Two steel rods slide out of an arm, and a heavy instrument head swivels below their ends. Design the piece that joins them; 200 a year.

Datum: the swivel's upright axis, at the height of the rods' axes.

- Rods: 14 mm in diameter, level, 54 mm to each side. Their ends are 3 mm beyond the axis.
- The arm's nose is 27 mm behind the axis. This piece must meet it there to stop the rods going in.
- The head's top face, 50 mm in diameter, is 41.5 mm below the rods. A screw with a 10 mm shoulder, 13 long, rises from it. Disc springs under the screw's head need 2.5 mm of that length.

The head weighs up to 100 N and adds a 5.9 N m moment in any direction. The piece is on show and must not work loose.

The shape follows from three holes at two heights. Two bosses hold the rods, and a dipped web joins them to a disc for the swivel. That is a casting, in brass, faced at the disc, drilled and nickel plated.

The bosses are 24 mm across and run from the rods' ends back to the 27 mm line, so their rear faces are the stop. Each is bored 14.1 and cross-drilled for two 3 mm spring pins, 12 mm apart. The holes slant at 45 degrees.

The disc matches the head's 50 mm face. Its thickness is 13 − 2.5 = 10.5 mm, which leaves the springs exactly their working length. A cast thickness can miss by several tenths, too much for the springs, so both faces are cast about 1 mm proud and machined to size. The model shows them finished.

The web is 24 mm deep along the rods and nearly 10 thick. At worst it sees 100 × 108/4 plus half of 5.9 N m, about 5.7 N m. Over 370 mm³ that is 15 MPa. Inside corners are filleted 2 mm for the casting.

The model, in OpenSCAD:

```openscad
/* Front yoke. */

$fn = 96;
eps = 0.01;

BOTH = [-1, 1];

ROD_Y = 54;
ROD_BORE = 14.1;
REACH = 512;
NOSE_X = -485;
YOKE_BOSS = 24;
FRONT_BOSS_X = [-3, REACH + NOSE_X];
YOKE_Z = [-41.5, -31];
FRONT_PIN_X = [6, 18];
PIN_D = 3;
SHOULDER_D = 10;
HUB_R = 25;
CORNER_R = 2;

low = YOKE_Z[0];
high = YOKE_Z[1];
boss_length = FRONT_BOSS_X[1] - FRONT_BOSS_X[0];
width = FRONT_BOSS_X[1] - 3;

function unit(v) = v / norm(v);

// arc of radius r that rounds the corner b between a and c
function rounded(a, b, c, r, steps = 24) =
    let (
        u = unit(a - b),
        v = unit(c - b),
        half = acos(u * v) / 2,
        centre = b + unit(u + v) * r / sin(half),
        p = b + u * r / tan(half) - centre,
        q = b + v * r / tan(half) - centre,
        start = atan2(p.y, p.x),
        sweep = sign(cross(p, q)) * (180 - 2 * half)
    )
    [for (i = [0:steps])
        let (t = start + sweep * i / steps)
        centre + r * [cos(t), sin(t)]];

// stands a drawing in y and z upright, with its extrusion along x
module along_x() {
    rotate([90, 0, 90]) children();
}

// rounds the inside corners of a 2D shape
module fillet_inside(r) {
    offset(r = -r) offset(delta = r) children();
}

module arms_profile() {
    bottom = [38, low];
    outer = [ROD_Y + 6, -4];
    inner = [ROD_Y - 6, -2];
    top = [33, high];
    right = concat(
        rounded([0, low], bottom, outer, 22),
        [outer, inner],
        rounded(inner, top, [0, high], 12)
    );
    left = [for (i = [len(right) - 1:-1:0]) [-right[i].x, right[i].y]];
    polygon(concat(right, left));
}

// arms seen along the rods, with fillets up to the rod bosses
module front_profile() {
    fillet_inside(CORNER_R) {
        arms_profile();
        for (s = BOTH)
            translate([s * ROD_Y, 0]) circle(r = YOKE_BOSS / 2 - eps);
    }
}

// arms and hub seen from above, with fillets where they meet
module plan() {
    fillet_inside(CORNER_R) {
        translate([0, -ROD_Y - YOKE_BOSS])
            square([width, 2 * (ROD_Y + YOKE_BOSS)]);
        circle(r = HUB_R, $fn = 192);
    }
}

// widens an arm around its rod boss, front and back
module boss_flare() {
    flare_r = YOKE_BOSS / 2 + CORNER_R;
    rotate_extrude()
        difference() {
            translate([0, -CORNER_R])
                square([flare_r, width + 2 * CORNER_R]);
            for (x = [-CORNER_R, width + CORNER_R])
                translate([flare_r, x]) circle(r = CORNER_R);
        }
}

module front_yoke_casting() {
    intersection() {
        along_x()
            translate([0, 0, -HUB_R - 1])
                linear_extrude(2 * HUB_R + 4) front_profile();
        union() {
            translate([0, 0, low - 1])
                linear_extrude(YOKE_BOSS / 2 - low + 2) plan();
            along_x()
                for (s = BOTH)
                    translate([s * ROD_Y, 0, 0]) boss_flare();
        }
    }

    // rod bosses
    along_x()
        for (s = BOTH)
            translate([s * ROD_Y, 0, FRONT_BOSS_X[0]])
                cylinder(d = YOKE_BOSS, h = boss_length);
}

difference() {
    front_yoke_casting();

    // rod bores
    along_x()
        for (s = BOTH)
            translate([s * ROD_Y, 0, FRONT_BOSS_X[0] - eps])
                cylinder(d = ROD_BORE, h = boss_length + 2 * eps);

    // pin holes, across the rods at 45 degrees
    for (s = BOTH, x = FRONT_PIN_X)
        translate([x, s * ROD_Y, 0])
            rotate([s * 45, 0, 0])
                cylinder(d = PIN_D, h = 2 * YOKE_BOSS, center = true);

    // shoulder screw hole
    translate([0, 0, low - 1])
        cylinder(d = SHOULDER_D, h = high - low + 2);
}
```
